This is the gold cover between knee and waist of a humanoid robot. It hides a steel column and its loom, and carries no other part of the body.

Heights are above the floor. Both rings are drawn about the body's axis, which stands 6 mm in front of the column's centre line.

- Below: a ring with its shoulder at 439 mm and an oval spigot, about 227 x 201 mm, up to 453. The ring has two bosses at 447 mm for 3.5 mm tapping screws, which pass the shell's outside 60 mm to either side of the body's axis and 92 mm behind it.
- Above: a fixed ring with its underside at 872 mm and a spigot, about 245 x 182 mm, down to 850.
- The skirt under the lower ring grows by up to 3.7 mm in damp and heat and lifts that ring.
- The hanging hands begin 180 mm from the centre line, between 590 and 780 mm up.
- A presence sensor with a 15.8 mm neck and a 21 mm flange looks forward at 471 mm.
- Indoors, 10 to 40 °C, humid; 100 pieces a year.

A closed, waisted form about 425 mm tall suits rotational moulding. The mould is light enough for 100 a year, and the shell comes out as one ring. I use PA6 with a 4 mm wall, moulded with both ends closed; the caps are then routed off, and the outside is sanded and painted.

Moulded walls vary, so both rims are routed inside to a depth of 15 mm. At least 3 mm of wall stays, with 0.3 mm of play round each spigot.

Nylon grows in damp air. This shell may gain about 4 mm and the skirt lifts it by 3.7, so it ends at 864 mm, 8 mm under the upper ring. Two screws hold it at the bottom only, and its top slides on the spigot.

The hips are 314 mm wide, which leaves 23 mm to each hand. A 16 mm hole takes the sensor.

The model, in CadQuery:

```python
"""Hip shell.

z = 0 is the floor, and the z axis is the body's, 6 mm in front of the column's centre line. The front looks toward -y."""

import math
import cadquery as cq

BODY_ROWS = [(30, 240, -232, 242, 2, 0.16), (50, 263, -258, 257, 2, 0.165), (78, 278, -282, 269, 2, 0.165), (115, 275, -291, 270, 2, 0.16),
             (160, 250, -279, 257, 2, 0.145), (205, 214, -243, 229, 2, 0.12), (255, 175, -196, 189, 2, 0.075), (310, 142, -149, 147, 2, 0.035),
             (375, 125, -119, 119, 2.1, 0.01), (445, 117, -104, 104, 2.2, 0), (520, 120, -101, 104, 2.3, 0), (600, 131, -103, 110, 2.3, 0),
             (680, 149, -107, 120, 2.3, 0), (750, 157, -108, 126, 2.3, 0), (815, 146, -104, 115, 2.3, 0), (871, 123, -95, 89, 2.5, 0),
             (895, 111, -90, 76, 2.5, 0)]
BODY_WALL = 4
PRESENCE_Z, PRESENCE_HOLE = 471, 16
KNEE_Z, WAIST_Z, BAND, WAIST_LIP = 435, 871, 8, 3
HIP_PLAY = 8  # skirt and hip shell are cut dry; together they grow up to 6.5 in moist air, and 1.3 more at 40 C
RIM_WALL = 3
RIM_DEPTH = 15


class Skin:
    """A smooth surface about z through rows (z, half width, front y, back y, fullness, lobes), widest at y = 0."""

    def __init__(self, rows):
        self.rows = rows
        steps = [math.hypot(b[0] - a[0], max(abs(v - u) for u, v in zip(a[1:4], b[1:4]))) for a, b in zip(rows, rows[1:])]
        self.knots = [sum(steps[:k]) for k in range(len(rows))]
        self.bends = [self.curvatures(column, steps) for column in zip(*rows)]

    @staticmethod
    def curvatures(values, h):
        """Second derivatives of the natural cubic spline through the values."""
        m = [0.0] * len(values)
        for _ in range(40):
            for i in range(1, len(h)):
                kink = (values[i + 1] - values[i]) / h[i] - (values[i] - values[i - 1]) / h[i - 1]
                m[i] = (6 * kink - h[i - 1] * m[i - 1] - h[i] * m[i + 1]) / (2 * (h[i - 1] + h[i]))
        return m

    def row(self, s):
        k = min(max(sum(knot <= s for knot in self.knots) - 1, 0), len(self.rows) - 2)
        h = self.knots[k + 1] - self.knots[k]
        t = (s - self.knots[k]) / h
        return [(1 - t) * a + t * b - t * (1 - t) * ((2 - t) * m[k] + (1 + t) * m[k + 1]) * h * h / 6
                for a, b, m in zip(self.rows[k], self.rows[k + 1], self.bends)]

    def outer(self, s, angle):
        z, half, front, back, full, lobes = self.row(s)
        across, ahead = math.sin(math.radians(angle)), math.cos(math.radians(angle))
        r = (abs(across) ** full + abs(ahead) ** full) ** (-1 / full)
        r *= 1 - lobes * math.cos(math.radians(3 * angle)) - lobes ** 2 * math.cos(math.radians(6 * angle))
        depth = front if ahead > 0 else -back
        return half * r * across, depth * r * ahead, z

    def inward(self, s, angle, inset):
        p = self.outer(s, angle)
        if not inset:
            return p
        u = [b - a for a, b in zip(self.outer(s, angle - 0.5), self.outer(s, angle + 0.5))]
        v = [b - a for a, b in zip(self.outer(s - 0.5, angle), self.outer(s + 0.5, angle))]
        n = (u[1] * v[2] - u[2] * v[1], u[2] * v[0] - u[0] * v[2], u[0] * v[1] - u[1] * v[0])
        return tuple(a - inset * b / math.hypot(*n) for a, b in zip(p, n))

    def run_to(self, z, angle=0, inset=0):
        low, high = -8, self.knots[-1] + 8
        for _ in range(22):
            s = (low + high) / 2
            low, high = (s, high) if self.inward(s, angle, inset)[2] < z else (low, s)
        return s

    def point(self, z, angle, inset=0):
        """The point at height z, at an angle from the front toward +x, inset under the surface.

        The angle is taken on a circle, which is then stretched to the oval."""
        x, y, _ = self.inward(self.run_to(z, angle, inset), angle, inset)
        return cq.Vector(x, y, z)

    def plane(self, z, angle, inset=0):
        """The tangent plane there: x level, z outward."""
        across = self.point(z, angle + 1, inset) - self.point(z, angle - 1, inset)
        up = self.point(z + 1, angle, inset) - self.point(z - 1, angle, inset)
        return cq.Plane(origin=self.point(z, angle, inset), xDir=across, normal=across.cross(up))

    def outline(self, z, inset=0):
        """The level section."""
        points = [self.point(z, 180 + 10 * k, inset) for k in range(36)]
        return cq.Wire.assembleEdges([cq.Edge.makeSpline(points, periodic=True, parameters=list(range(37)))])

    def solid(self, z0, z1, inset=0, step=22):
        s0, s1 = self.run_to(z0), self.run_to(z1)
        count = max(round((s1 - s0) / step), 3)
        levels = [z0, *(self.row(s0 + (s1 - s0) * k / count)[0] for k in range(1, count)), z1]
        return cq.Workplane(obj=cq.Solid.makeLoft([self.outline(z, inset) for z in levels]))


BODY = Skin(BODY_ROWS)


def drilled(d, plane, outside, inside):
    """The cutter for a hole square to a curved face, at the origin of its tangent plane."""
    return cq.Workplane(plane).workplane(offset=-inside).circle(d / 2).extrude(outside + inside)


CLEAR = {3.5: 3.9}  # clearance holes
HIP_Z = (KNEE_Z + BAND / 2, WAIST_Z + BAND / 2 - WAIST_LIP - HIP_PLAY)


def ring_screw_planes(z):
    return [BODY.plane(z, angle) for angle in (150, -150)]


RIMS = {"knee": (HIP_Z[0], HIP_Z[0] + RIM_DEPTH, HIP_Z[0] + RIM_DEPTH),
        "waist": (HIP_Z[1], HIP_Z[1] - RIM_DEPTH, HIP_Z[1])}  # z of the mouth, the floor and the narrowest place


def rim_bore(name):
    """The cutter for a rim, outlined by circular arcs, each through three points."""
    mouth, floor, narrowest = RIMS[name]
    points = [BODY.point(narrowest, angle, RIM_WALL).toTuple()[:2] for angle in range(0, 360, 10)]
    ring = [*points, points[0]]
    bore = cq.Workplane("XY", origin=(0, 0, mouth)).moveTo(*ring[0])
    for k in range(0, len(points), 2):
        bore = bore.threePointArc(ring[k + 1], ring[k + 2])
    return bore.close().extrude(floor - mouth)


def make_hip_shell():
    hip = (
        BODY.solid(*HIP_Z)
        .cut(BODY.solid(HIP_Z[0] - 1, HIP_Z[1] + 1, BODY_WALL))
        .cut(rim_bore("knee"))
        .cut(rim_bore("waist"))
        .cut(drilled(PRESENCE_HOLE, BODY.plane(PRESENCE_Z, 0), 2, 8))
    )
    for plane in ring_screw_planes(HIP_Z[0] + 8):
        hip = hip.cut(drilled(CLEAR[3.5], plane, 2, 7))
    return hip


result = make_hip_shell()
```
